Design the seat for a gear rack that drives a carriage along a welded bed. Measure across from the side of the rail pad next to it: the flat top of the box beam underneath ends at 8 mm and its rounded corner at 20 mm, the rack's back stands at 12 mm and its screws at 21 mm. The rack is 29 x 29 mm, with its underside 15 mm above the beam. Its M8 screws come every 125 mm, 18 in the 2,250 mm that this piece fills, the first 62.5 mm from the end, and reach 10 mm below the rack. The pinion's helical teeth push with up to 8.5 kN along the rack, about 3.3 kN toward its back and 3 kN up or down. The frame is bowed by up to 2 mm after welding. 200 are needed a year.

The rack must lie straight on a frame that is not, and its back must not give way when the teeth push. I use a bright S235 flat, 35 x 19 mm, sawn to 2,248 mm. It is welded on, and machined after the frame's stress relief.

A seat 4 mm deep takes out the 2 mm bow and leaves the rack 15 mm above the beam. What remains along the rail pad's side is a shoulder 12 mm wide. The rack's back rests on it, so the 3.3 kN that parts the gears goes into solid steel and not sideways into the screws. The length stays free, so each rack can slide until its pitch matches the next one.

The seat carries 23 of the rack's 29 mm; the rest, at the teeth, overhangs. The 18 M8 threads go right through the 15 mm, because they come out beside the tube's flat top. The screws use 10 mm of them. The teeth lift 26 mm from the rack's back and push 14.5 mm above the seat, while the screws hold 9 mm from the back. If one screw took it all, it would be pulled with (3 x 26 + 3.3 x 14.5) / 9 = 14 kN. 10 mm of M8 thread in S235 strips at about 40 kN, so that is ample.

CAD program (CadQuery, mm):

```python
"""End rack pad. Its origin is the middle of its underside; the rail pad's side is at y = -17.5, and the rack's teeth point to +Y."""

import cadquery as cq

PAD_GAP = 1
RAIL_PAD_W = 80
RACK_PAD_W = 35
RACK_PAD_T = 15
RAIL_Y = 300
SEAT_DEPTH = 4
RACK_PITCH = 125
RACK_EDGE = 9
RACK_BACK = -248
RACK_PAD_Y = (RAIL_PAD_W + RACK_PAD_W) / 2 - RAIL_Y
RACK_SEAT = (RACK_BACK - RACK_PAD_Y, RACK_PAD_W / 2)  # a length slides on it until a rack gauge drops into the joint; its screws then hold 17 kN
END_RACK_PAD = 18 * RACK_PITCH

y = RACK_BACK + RACK_EDGE - RACK_PAD_Y

seat = (
    cq.Workplane("XY", origin=(0, sum(RACK_SEAT) / 2, RACK_PAD_T))
    .rect(END_RACK_PAD, RACK_SEAT[1] - RACK_SEAT[0])
    .extrude(SEAT_DEPTH)
)
holes = (
    cq.Workplane("XY", origin=(0, y, 0))
    .rarray(RACK_PITCH, 1, END_RACK_PAD // RACK_PITCH, 1)
    .circle(8 / 2)
    .extrude(RACK_PAD_T)
)

result = (
    cq.Workplane("XY")
    .box(END_RACK_PAD - 2 * PAD_GAP, RACK_PAD_W, RACK_PAD_T + SEAT_DEPTH, centered=(True, True, False))
    .cut(seat)
    .cut(holes)
)
```
